- Carries four links of a lifting linkage, two at each side of a plate.
- Datum: the axle's middle. Between ±30.5 mm it lies in a 6.35 mm bore through the plate and doesn't turn.
- On each side, going outward: 0.5 mm washer, 7.9 mm link, washer, link. The outer link's face is at 47.3 mm. The links' bores are 6.325 mm.
- Then a disc spring with a 4.2 mm bore, and an 8-32 nut from 47.8 to 50.6 mm. The spring must press on the link with 135 N and nowhere else.
- Each link pushes with up to 400 N, 20 degrees from the plate, the two from opposite sides.
- Slow hand-driven swinging, greased, wiped with ethanol.
- 6,000 needed yearly.

The spring must reach the outer link, so the 6.31 mm journal stops at 45.9 mm, 1.4 mm inside that link's face. From there an 8-32 stud runs to 50.8 mm, just through the nut. A 3.1 mm relief, 1.5 mm wide, lets the thread run out before the shoulder. At 135 N it sees only 18 MPa.

Bending is greatest at the plate's face. The two links act 4.45 and 12.85 mm out. Their upward parts add and their sideways parts oppose, which gives about 3.95 N m. Over 24.7 mm³ that is 160 MPa, below the yield of about 240 MPa for stainless 303.

The axle is turned and threaded, then ground on the journals, which leaves 0.015 mm of play in the links. Retaining compound fills the 0.04 mm in the plate.

CAD program (CadQuery, mm):

```python
"""Axle."""

import cadquery as cq

LINK_T = 7.9
BORE = 6.35  # the plate's bore, and the links' before anodising, reamed 1/4 inch
JOURNAL_D = BORE - 0.04  # the links' hard anodising leaves 0.015 of this play
INNER_Y = 30.5  # ends of the plate's bore, from the axle's middle
WASHER_T = 0.5
LAYER = WASHER_T + LINK_T
JOURNAL = 2 * LAYER - 1.4  # it ends inside the outer link, so that the nut bears on its spring alone
STUD_D = 4.166
STUD_L = 4.9
STUD_RELIEF_D, STUD_RELIEF_W = 3.1, 1.5
CHAMFER = 0.5  # ends of the studs


def stud_end(shoulder):
    """(radius, z) from a journal's shoulder out to the tip of its thread."""
    tip = shoulder + STUD_L
    return [(JOURNAL_D / 2, shoulder), (STUD_RELIEF_D / 2, shoulder), (STUD_RELIEF_D / 2, shoulder + STUD_RELIEF_W),
            (STUD_D / 2, shoulder + STUD_RELIEF_W), (STUD_D / 2, tip - CHAMFER), (STUD_D / 2 - CHAMFER, tip), (0, tip)]


def turned(outline):
    """A solid of revolution about z, from (radius, z) points."""
    return cq.Workplane("XZ").polyline(outline).close().revolve(360, (0, 0), (0, 1))


end = stud_end(INNER_Y + JOURNAL)

result = turned([(r, -z) for r, z in reversed(end)] + end)
```
